Design the spool of a pocket-sized badge reel. It stores the cord, and a spiral spring inside it winds the cord back. Heights are from the spool's rear face.

- Post: 7.0 mm diameter, tapering to 6.95, and 3 mm long from the rear face. Above that it is 6.6 mm across and holds the spring's inner end.
- Thrust faces: 9.6 mm apart. Case wall: 29.5 mm inside diameter, but within 40° either side of the cord's port it runs out to a nose, 17.3 mm from the axis inside.
- Cord: 0.7 mm braid, 600 mm to be stored, leaving the case at 2.4 mm height. Its end is a 2 mm knot, which takes a 20 N snatch when the cord is fully out.
- Spring: strip 0.1 x 6 mm, 1,240 mm long, put in from the front. Its outer end is a hook of 0.6 mm radius with a 1.5 mm return leg, pulling with up to 13.4 N mm.
- The cord must never touch the strip or slip past the spool's edge.
- It runs dry for 25,000 pulls. 50,000 spools a year.

Dry running for that many pulls points to acetal, injection moulded. The cord groove is an undercut, so the mould has two slides.

The groove is 3 mm wide on a 24.6 mm drum. It holds two layers of four turns, and 600 mm needs 7.35. Its middle is at 2.4 mm, within the 3 mm hub, so the cord's pull does not tip the spool. The 28.8 mm flanges leave about 0.35 mm to the case's round wall, half the cord's thickness. In the nose the gap grows to 2.9 mm, and there only the spring's pull, which keeps the cord taut between the groove and the port, stops it slipping past. That misses the need: when a quick pull stops short, the spool runs on, and the slack cord can slip past the edge. The flanges cannot grow, so the case must change: a rib in each half must carry the round wall on across the nose, up to 0.8 mm height in the rear half and down to 4 mm in the front one. That keeps the gap at 0.35 mm and leaves the cord 3.2 mm to pass through.

A 0.9 mm web divides the inside. In front is the spring's room, 22.8 mm across and 6.3 mm deep. A horn 0.9 mm thick stands 0.8 mm off the drum's wall, and the spring's hook closes round it. The wall stays whole there, which keeps cord and strip apart. Behind the web is a hollow 2.1 mm deep for the knot, reached by a 1 mm slot that the knot cannot pass.

The 7.2 mm bore has 0.2 mm of play, and the 9.3 mm width leaves 0.3 mm of end float.

The part in FreeCAD (millimetres):

```python
"""Spool."""

import FreeCAD as App
import Part
from FreeCAD import Vector
import math

CASE_T = 12.2
WALL = 1.2
ROUND = 0.3
POST_D = 7
POST_DRAFT = 0.5
THRUST_H = 0.2
FLOAT = 0.15
FLANGE_D, FLANGE_T, GROOVE, FLARE = 28.8, 0.9, 3, 0.1
DRUM_D, SPOOL_WALL, HUB_L, SPOOL_PLAY, CORD_HOLE = 24.6, 0.9, 3, 0.2, 1
HORN_T, HORN_GAP, HORN_ARC = 0.9, 0.8, 12
SPOOL_Z = WALL + THRUST_H + FLOAT  # from the shell's back
SPOOL_W = CASE_T - WALL - FLOAT - SPOOL_Z
SPRING_ROOM = SPOOL_W - HUB_L
GROOVE_Z = FLANGE_T + GROOVE / 2  # within the hub's length, so that the cord does not cock the spool
STRIP_T = 0.1
HOOK_R = 0.6
HORN_R = DRUM_D / 2 - SPOOL_WALL - HORN_GAP - HORN_T / 2
HOOK_PLAY = HOOK_R - (STRIP_T + HORN_T) / 2

bore, drum, rim, front = (POST_D + SPOOL_PLAY) / 2, DRUM_D / 2, FLANGE_D / 2, 2 * GROOVE_Z
hub, room, web, draft = bore + SPOOL_WALL, drum - SPOOL_WALL, HUB_L - SPOOL_WALL, FLARE / 2

section = Part.Face(Part.makePolygon([Vector(x, 0, z) for x, z in [
    (bore, 0), (hub, 0), (hub + draft, web), (room - draft, web), (room, 0),
    (rim, 0), (rim, FLANGE_T - FLARE), (drum, FLANGE_T), (drum, front - FLANGE_T), (rim, front - FLANGE_T + FLARE), (rim, front),
    (drum, front), (drum - draft, SPOOL_W), (room, SPOOL_W), (room - draft, HUB_L), (bore, HUB_L), (bore, 0),
]]))
spool = section.revolve(Vector(0, 0, 0), Vector(0, 0, 1), 360)
circles = [e for e in spool.Edges if e.isClosed()]
spool = spool.makeFillet(ROUND, [
    e for e in circles
    if hub < e.Curve.Radius < drum - draft / 2 and e.Curve.Center.z > web - draft
])
circles = [e for e in spool.Edges if e.isClosed()]
spool = spool.makeFillet(ROUND / 2, [
    e for e in circles
    if e.Curve.Radius < bore + draft or e.Curve.Radius > rim - draft
])

# takes the spring's outer hook; the drum stays shut over it
arc = math.radians(HORN_ARC)
horn_h = SPRING_ROOM - ROUND
bend = HORN_T * math.sqrt(0.5)
end = Vector(0, HORN_R, 0)  # y runs through the arc's end
tip = Vector(HORN_T, HORN_R + HORN_T, 0)
path = Part.Wire([
    Part.Arc(
        Vector(-HORN_R * math.sin(arc), HORN_R * math.cos(arc), 0),
        Vector(-HORN_R * math.sin(arc / 2), HORN_R * math.cos(arc / 2), 0),
        end,
    ).toShape(),
    Part.Arc(end, Vector(bend, HORN_R + HORN_T - bend, 0), tip).toShape(),
    Part.LineSegment(tip, tip + Vector(0, HORN_T / 2, 0)).toShape(),
])
foot = path.makeOffset2D(HORN_T / 2).Wires[0]
head = path.makeOffset2D(HORN_T / 2 - horn_h * math.tan(math.radians(POST_DRAFT))).Wires[0]
head.translate(Vector(0, 0, horn_h))
horn = Part.makeLoft([foot, head], True, True)
horn = horn.makeFillet(ROUND, [e for e in horn.Edges if e.BoundBox.ZMin > horn_h / 2])
horn.rotate(Vector(0, 0, 0), Vector(0, 0, 1), -HORN_ARC)
horn.translate(Vector(-HOOK_PLAY, 0, HUB_L))

# the cord's way under the rear flange, to its knot in the hollow behind the web
cord_way = Part.makeBox(
    4 * SPOOL_WALL, CORD_HOLE, web, Vector(drum - 2 * SPOOL_WALL, -CORD_HOLE / 2, 0)
).common(Part.makeCylinder(drum, web))

result = spool.fuse(horn).cut(cord_way).removeSplitter()
Part.show(result)
```
